Four of these go into each toy hand, 200,000 a year, and each takes one of the wearer's fingertips, up to 16 mm wide. The fingertip pulls with 15 N in play and 50 N at worst. It hangs in a strap's hook, which is 7.8 mm wide and 8.2 mm in outer diameter, with a bore of 3.8 mm and a mouth of 3.2 mm. It must snap in by hand, swing freely about that bore and fold over onto the strap. Three of the straps lie as close as 26.6 mm, and their rings must pass each other side by side; the fourth strap's ring hangs 4 mm lower.

The pitch sets the width. A round wire of 3.4 mm, laid in an oval, measures 25.6 mm outside, which leaves 1 mm between neighbours at the same level, and 18.8 mm inside for the fingertip. The opening is 23.6 mm long. Round wire has no edge to press into the finger.

The ring is an acetal injection moulding, parted round the middle of the wire. Acetal slides in the hook without grease.

A solid block closes the oval and carries two ears 8.2 mm apart, with the bar between them. At 3.6 mm the bar has 0.2 mm of play in the bore, yet must spread the mouth by 0.4 mm to go in or come out. As a beam under 50 N it sees 50 x 8.2 / 8 / 4.6 = 11 MPa; the oval's wire sees more, an estimated 35. The block starts 7.3 mm from the bar's centre, clear of the hook's 4.1 mm radius, so the ring can swing.

The part in build123d (millimetres):

```python
"""Ring."""

import math
from build123d import *

DRAFT = 0.6
PLAY = 0.2
STRAP_W = 7.8
RING_HALF_AXES, RING_WIRE, RING_CENTRE, RING_BAR = (11.1, 14.3), 3.4, -23.2, 3.6
RING_EYE_HALF, RING_EYE_FRONT, RING_EYE_T, RING_BLOCK, RING_BLOCK_T, RING_GAP = 5.9, 3.5, 3.8, (-12.2, -7.3), 4.4, 36
SIDE = Plane.YZ


def slope(angle):
    return math.tan(math.radians(angle))


def box(u0, u1, v0, v1):
    return [(u0, v0), (u1, v0), (u1, v1), (u0, v1)]


def grown(points, by):
    """The outline with every side moved outward. A third number on a corner is its radius."""
    corners = [Vector(*p[:2]) for p in points]
    turn = math.copysign(1, sum(a.cross(b).Z for a, b in zip(corners, corners[1:] + corners[:1])))
    out = []
    for k, corner in enumerate(corners):
        into, onward = (corner - corners[k - 1]).normalized(), (corners[(k + 1) % len(corners)] - corner).normalized()
        new = corner + Vector(into.Y + onward.Y, -into.X - onward.X) * (turn * by / (1 + into.dot(onward)))
        radius = [max(r + by * turn * math.copysign(1, into.cross(onward).Z), 0.2) for r in points[k][2:]]
        out.append((new.X, new.Y, *radius))
    return out


def outline(plane, points):
    with BuildSketch(plane) as sketch:
        Polygon(*[p[:2] for p in points], align=None)
        for u, v, radius in (p for p in points if len(p) > 2):
            fillet(sketch.vertices().sort_by_distance((u, v, 0))[0], radius)
    return sketch.sketch.face()


def disc(plane, at, d):
    with BuildSketch(plane) as sketch:
        with Locations(at):
            Circle(d / 2)
    return sketch.sketch.face()


def pad(plane, points, start, end, draft=DRAFT, mode=Mode.ADD):
    """An outline drawn out along the plane's normal. It narrows from start to end, or widens with a negative draft."""
    return loft([outline(plane.offset(start), points), outline(plane.offset(end), grown(points, -abs(end - start) * slope(draft)))], ruled=True, mode=mode)


gap = STRAP_W / 2 + PLAY
(rear, front), half = RING_BLOCK, RING_EYE_T / 2
with BuildPart() as ring:
    with BuildLine() as path:
        EllipticalCenterArc((0, RING_CENTRE), *RING_HALF_AXES, start_angle=90 + RING_GAP / 2, arc_size=360 - RING_GAP)
    sweep(disc(Plane(path.line @ 0, z_dir=path.line % 0), (0, 0), RING_WIRE), path.line)
    with BuildSketch(SIDE):
        Polygon(*box(rear, front, -RING_BLOCK_T / 2, RING_BLOCK_T / 2), align=None)
        chamfer(vertices(), 0.9)
    extrude(amount=RING_EYE_HALF, both=True)
    for way in (-1, 1):
        pad(SIDE, [(front - 1, -half), (RING_EYE_FRONT, -half, 1.6), (RING_EYE_FRONT, half, 1.6), (front - 1, half)], way * gap, way * RING_EYE_HALF, 0)
    extrude(disc(SIDE, (0, 0), RING_BAR), gap + 0.5, both=True)

result = ring.part
```
